The plastic float of a buoy is held between a steel deck plate above and a steel cage below. Four tubes of 31.75 mm diameter, on the diagonals at 295 mm radius, fix the distance between the two, so the float itself is never clamped hard. That leaves a gap of 14 mm between the float's flat underside and the cage's top plate.

Design what fills this gap and keeps the float pressed up against the deck plate, even when heat and creep change its height by 2 mm. The top plate is a ring of 240 mm outer and 180 mm inner radius, with an 80 mm wide ear round each tube. Four 10 mm holes through it, each 172 mm from both centre lines, vent the cage's hollow legs. The place is always under sea water. Twenty a year are needed.

A soft spring over a wide area suits a plastic float better than a few hard points. The pad is closed-cell EPDM sponge, which doesn't soak up water, cut from flat sheet without a tool.

It is 20 mm thick and squeezed to 14 mm, or 30%. If the float loses 2 mm of height, the pad is still squeezed by 4 mm, so the float doesn't rattle. If it gains 2 mm, the sponge gives way and little force reaches the skin.

The outline follows the cage's top plate, with the same ring and four ears, so that the pad has steel behind it right to its edges. The holes for the tubes are 34 mm, about 1 mm clear all round, so the sponge isn't dragged down as the tubes drop in.

Unslotted ears would shut the vents of the four legs, and air would stay trapped in them under water. So each ear has a slot 16 mm wide, right through the sheet, that runs from over the vent, square to the diagonal, out through one side of the ear. It clears the 10 mm vent by 3 mm all round, and at least 32 mm of sponge on the vent's other side still ties the ear to the ring.

CAD program (CadQuery, mm):

```python
"""Float pad."""

from math import cos, hypot, radians, sin
import cadquery as cq

TIE_R = 295
PAD_T = 20
PAD_HOLE = 34
CAGE_TOP_R = 240
CAGE_BORE_R = 180
EAR_W = 80
LEG_XY = 172  # the vents of the cage's legs, from both centre lines
VENT_SLOT_W = 16


def polar(radius, count, start=0):
    """Points evenly spaced on a circle."""
    return [(radius * cos(radians(start + 360 * k / count)), radius * sin(radians(start + 360 * k / count))) for k in range(count)]


TIES = polar(TIE_R, 4, 45)


def eared_ring(radius, bore_r, hole, thickness):
    """A ring with four ears, each with a hole for a tube."""
    ring = cq.Workplane("XY").circle(radius).extrude(thickness)
    for turn in (45, 135):
        ring = ring.union(cq.Workplane("XY").slot2D(2 * TIE_R + EAR_W, EAR_W, turn).extrude(thickness))
    ring = (
        ring.edges("|Z")
        .filter(lambda e: abs(hypot(e.Center().x, e.Center().y) - radius) < 0.1)
        .fillet(20)
    )
    bores = cq.Workplane("XY").circle(bore_r).extrude(thickness)
    tubes = cq.Workplane("XY").pushPoints(TIES).circle(hole / 2).extrude(thickness)
    return ring.cut(bores).cut(tubes)


pad = eared_ring(CAGE_TOP_R, CAGE_BORE_R, PAD_HOLE, PAD_T)

# from over each vent out through one side of the ear
vent_slot = (
    cq.Workplane("XY")
    .center(LEG_XY * 2 ** 0.5, EAR_W / 2)
    .slot2D(EAR_W + VENT_SLOT_W, VENT_SLOT_W, 90)
    .extrude(PAD_T)
)
for turn in (45, 135, 225, 315):
    pad = pad.cut(vent_slot.rotate((0, 0, 0), (0, 0, 1), turn))

result = pad
```
